- A child uses this to fill a toy's 3.5 ml water tank. It should hold two fills, 7 ml, and stand up by itself.
- A separate soft nozzle snaps over the outside of its mouth. Measured down from the mouth's top, the nozzle's bore is 9.52 mm across, its skirt is 2.8 mm long, and a recess 0.3 mm deep lies between 1.3 and 1.7 mm, and its upper side slopes back to the bore at 0.5 mm. The skirt is 11.8 mm across outside at its foot.
- A hard squeeze by hand gives 0.5 bar; the nozzle must stay on and the joint must not leak.
- Tap water only. It must spring back after each squeeze.
- 100,000 a year.

Squeezing and springing back call for a soft, thin wall, so the bottle is blown in LDPE, 0.6 mm thick. At 0.5 bar the wall sees 0.05 × 9.7 / 0.6 = 0.8 MPa.

The body is 20 mm across with rounded corners, and the whole is 40 mm tall. It holds about 8 ml to the brim, a little over two fills. The middle 12 mm of the base is set in by 1 mm, with sloping sides: on a flat base, the seam where the mould pinches the tube shut would stand proud and let the bottle rock. The seam must be kept within 11 mm and trimmed to less than 0.5 mm high, so that it clears the table. The hollow takes about 0.1 ml.

Blowing controls only the outside, so the nozzle seals there. The lip is 9.8 mm across, with a 0.3 mm bead that snaps into the recess. A blown lip scatters by about ±0.15 mm, so its press in the nozzle's 9.52 mm bore is 0.13 to 0.43 mm; a lip of 9.6 mm would at worst be 0.07 mm loose and leak. The squeeze pushes the nozzle off with about 4 N, which the bead must hold; this is to be tested. At the foot of the bead the wall is drawn only 0.3 mm thick; 4 N over π × 9.5 × 0.3 = 9.0 mm² gives 0.4 MPa there, which LDPE bears.

The lip is 3 mm long, slightly more than the skirt, and the neck below is 11.6 mm, so nozzle and neck run almost flush. The neck also has a 15 mm ring and a thread of one and a quarter turns.

CAD program (CadQuery, mm):

```python
"""Bottle, upright: its base stands on z = 0, and the mouth's top, from which the brief measures down, is at z = 40."""

import cadquery as cq

BOTTLE_WALL = 0.6
BOTTLE_NECK = 11.6
BOTTLE_TOP = 40
BOTTLE_PITCH = 3
BOTTLE_D, BOTTLE_SHOULDER, BOTTLE_RING = 20, 27, 15
HOLLOW_D, HOLLOW_RISE = 12, 1  # in the base, for the pinched seam
LIP_D = 9.8  # a press in the nozzle's 9.52 bore even when blown 0.15 small
LIP_L = 3
LIP_BEAD = 0.3


def turned(points):
    """A profile (r, z) turned about Z."""
    return cq.Workplane("XZ").polyline(points).close().revolve(360, (0, 0, 0), (0, 1, 0))


LIP_PROFILE = ((0, -1.75), (LIP_BEAD, -1.7), (LIP_BEAD, -1.3), (0, -0.5))  # its bead: how far out, and how far under the top


def bottle_skin(wall=0.0):
    r, neck, lip = BOTTLE_D / 2 - wall, BOTTLE_NECK / 2 - wall, LIP_D / 2 - wall
    points = [
        (0, HOLLOW_RISE + wall),
        (HOLLOW_D / 2 - HOLLOW_RISE + wall / 2, HOLLOW_RISE + wall),
        (HOLLOW_D / 2 + wall / 2, wall),
        (r, wall),
        (r, BOTTLE_SHOULDER - 2 - wall / 2),
        (neck, BOTTLE_SHOULDER - wall),
        (neck, BOTTLE_TOP - LIP_L - 0.6 - wall / 2),
        (lip, BOTTLE_TOP - LIP_L - wall / 2),
        *((lip + more, BOTTLE_TOP + z) for more, z in LIP_PROFILE),
        (lip, BOTTLE_TOP + wall),
        (0, BOTTLE_TOP + wall),
    ]
    profile = cq.Sketch().polygon(points + points[:1]).vertices(">X").fillet(3.2 - wall)
    skin = cq.Workplane("XZ").placeSketch(profile).revolve(360, (0, 0, 0), (0, 1, 0))
    ring = BOTTLE_SHOULDER + 1.8
    return skin.union(turned([
        (0, ring - 1.6 + wall),
        (neck, ring - 1.6 + wall),
        (BOTTLE_RING / 2 - wall, ring - 0.6 + wall / 2),
        (BOTTLE_RING / 2 - wall, ring + 0.6 - wall / 2),
        (neck, ring + 1.9 - wall),
        (0, ring + 1.9 - wall),
    ]))


def bottle_thread():
    x, z = BOTTLE_NECK / 2, BOTTLE_TOP - 8.3
    turn = cq.Wire.makeHelix(BOTTLE_PITCH, BOTTLE_PITCH * 1.25, x, center=cq.Vector(0, 0, z))
    return (
        cq.Workplane("XZ")
        .polyline([(x - 0.3, z - 0.9), (x + 0.6, z - 0.3), (x + 0.6, z + 0.3), (x - 0.3, z + 0.9)])
        .close()
        .sweep(turn, isFrenet=True)
    )


skin, room = bottle_skin(), bottle_skin(BOTTLE_WALL)
result = skin.union(bottle_thread()).cut(room)
```
